A brake cylinder pushes on a pin between two arm plates. Its eye must stay beside one plate, in line with the cylinder's fixed end; a loose spacer fills the rest of the pin.

- Gap between the plates: 101 mm.
- Eye: 24 mm wide, free to turn, with about 1 mm of side play in all.
- Pin: 24.8 mm in diameter.
- The plates reach at least 28 mm from the pin's centre; the spacer should not stand out beyond them.
- It carries no braking force, only light side pushes from the eye.
- It is threaded on blind as the pin goes in, so it should find its way easily.
- Yearly need: 60.

With almost no load, length is what counts. From the 101 mm gap I take the 24 mm eye and 1 mm of play, which leaves 76 mm.

The bore is 26 mm. That is 1.2 mm more than the pin, so the spacer drops over it even when it hangs a little askew, and 0.5 mm chamfers at both ends guide the pin in. An outside diameter of 32 mm leaves a 3 mm wall. It gives the eye a face to run against and stays well inside the plates' outline.

I turn it from S355 tube, so that only the ends and the fit need work, and zinc plate it.

The model, in CadQuery:

```python
"""Brake spacer."""

import cadquery as cq

COLLAR_D = 32
LUG_GAP = 25
CLEVIS_D = 25
BRAKE_BLOCK = (235, 50, 100)
BRAKE_GAP = BRAKE_BLOCK[2] + 1

outer = COLLAR_D
inner = CLEVIS_D + 1
length = BRAKE_GAP - LUG_GAP
edge = 0.5

result = (
    cq.Workplane("XY")
    .circle(outer / 2)
    .circle(inner / 2)
    .extrude(length)
    .faces("<Z or >Z")
    .edges()
    .chamfer(edge)
)
```
